- Steps a toy motor's speed down by 34:12. The same piece serves three times in a row on each side of the toy.
- Turns on a fixed 1.0 mm steel pin, greased.
- Datum: its own lower end. Room between fixed faces: 3.4 mm.
- Neighbouring shafts lie 6.9 mm away; module 0.3, 20 degrees. Each next gear toward the motor sits 1.6 mm higher, and its large teeth pass over this one.
- The first is driven by a 12-tooth motor pinion with shift +0.3; the last drives a 34-tooth axle gear, shift -0.3, 1.4 mm wide.
- Worst load: 22 mN m at the axle gear when stalled, or 4.3 N at the teeth.
- Six a toy: 600,000 a year.

One shape for all three places means one mould, sized for the last and hardest one. It is moulded acetal, which runs well on a greased steel pin.

The 12-tooth pinion has a shift of +0.3 against undercut, and the 34-tooth wheel -0.3, so the centres stay at 6.9 mm. The pinion is 1.9 mm wide and the wheel 1.2 mm. With the 1.6 mm step, each wheel meshes over its full width and passes the next wheel with 0.4 mm between them. At 4.3 N on 1.4 mm of shared width, and a form factor near 0.3, the pinion's teeth see about 35 MPa.

That 0.4 mm gap leaves no room for a gate stub on the face. I sink the gate in a dimple 0.4 mm deep, 2.7 mm from the axis. Both sets of teeth are cut in one half of the mould, which keeps them concentric. The bore is 1.05 mm.

The part in FreeCAD (millimetres):

```python
"""Compound gear."""

import FreeCAD as App
import Part
from FreeCAD import Vector
from math import acos, cos, degrees, pi, radians, sin, tan

DRAFT = 1.0
MODULE, PINION_TEETH, WHEEL_TEETH, SHIFT, BACKLASH = 0.3, 12, 34, 0.3, 0.06
PINION_W = 1.9
GEAR_W = 1.2
GEAR_BORE = 1.05
DIMPLE_AT, DIMPLE_D, DIMPLE_DEPTH = 2.7, 1.8, 0.4  # the gate is sunk, so that its stub passes under the next gear's large teeth and, on the gear next to the motor, under the gearbox's cover, 0.3 above the face


def polar(r, angle, about=(0, 0)):
    return about[0] + r * cos(radians(angle)), about[1] + r * sin(radians(angle))


def boss(places, d, z0, z1, taper=DRAFT):
    """Round bosses of diameter d at z1, which widen by their draft toward z0."""
    root = d / 2 + abs(z1 - z0) * tan(radians(taper))
    return [Part.makeCone(root, d / 2, abs(z1 - z0), Vector(x, y, z0), Vector(0, 0, z1 - z0)) for x, y in places]


def bore(places, d, mouth, end, lead=0.2):
    """Straight holes from the height mouth to the height end, with a lead-in."""
    way = Vector(0, 0, 1 if end > mouth else -1)
    tools = []
    for x, y in places:
        tools.append(Part.makeCylinder(d / 2, abs(end - mouth), Vector(x, y, mouth), way))
        if lead:
            tools.append(Part.makeCone(d / 2 + lead, d / 2, lead, Vector(x, y, mouth), way))
    return tools


def teeth(count, shift, z):
    """An involute spur outline of 20 degrees at height z, with a tooth on +x."""
    pitch, pressure = MODULE * count / 2, radians(20)
    base, root, tip = pitch * cos(pressure), pitch - MODULE * (1.25 - shift), pitch + MODULE * (1 + shift)
    involute = lambda a: tan(a) - a
    half = lambda r: degrees((MODULE * (pi / 2 + 2 * shift * tan(pressure)) - BACKLASH / 2) / (2 * pitch) + involute(pressure) - involute(acos(min(base / r, 1))))
    radii = (root, (max(root, base) + tip) / 2 - 0.05, tip) if root > base - 0.15 else (base, pitch + 0.04, tip)
    edges = []
    for k in range(count):
        at = lambda r, way, tooth=k: Vector(*polar(r, 360 * tooth / count + way * half(r)), z)
        if radii[0] > root:
            edges.append(Part.LineSegment(at(root, -1), at(base, -1)).toShape())
        edges.append(Part.Arc(*[at(r, -1) for r in radii]).toShape())
        edges.append(Part.LineSegment(at(tip, -1), at(tip, 1)).toShape())
        edges.append(Part.Arc(*[at(r, 1) for r in reversed(radii)]).toShape())
        if radii[0] > root:
            edges.append(Part.LineSegment(at(base, 1), at(root, 1)).toShape())
        edges.append(Part.LineSegment(at(root, 1), at(root, -1, k + 1)).toShape())
    return Part.Face(Part.Wire(edges))


pinion, wheel = teeth(PINION_TEETH, SHIFT, 0), teeth(WHEEL_TEETH, -SHIFT, PINION_W)
part = pinion.extrude(Vector(0, 0, PINION_W))
part = part.fuse(wheel.extrude(Vector(0, 0, GEAR_W))).removeSplitter()
for tool in bore([(0, 0)], GEAR_BORE, 0, PINION_W + GEAR_W, 0.15):
    part = part.cut(tool)
for tool in boss([(DIMPLE_AT, 0)], DIMPLE_D, PINION_W + GEAR_W, PINION_W + GEAR_W - DIMPLE_DEPTH, 20):
    part = part.cut(tool)

result = part.removeSplitter()
Part.show(result)
```
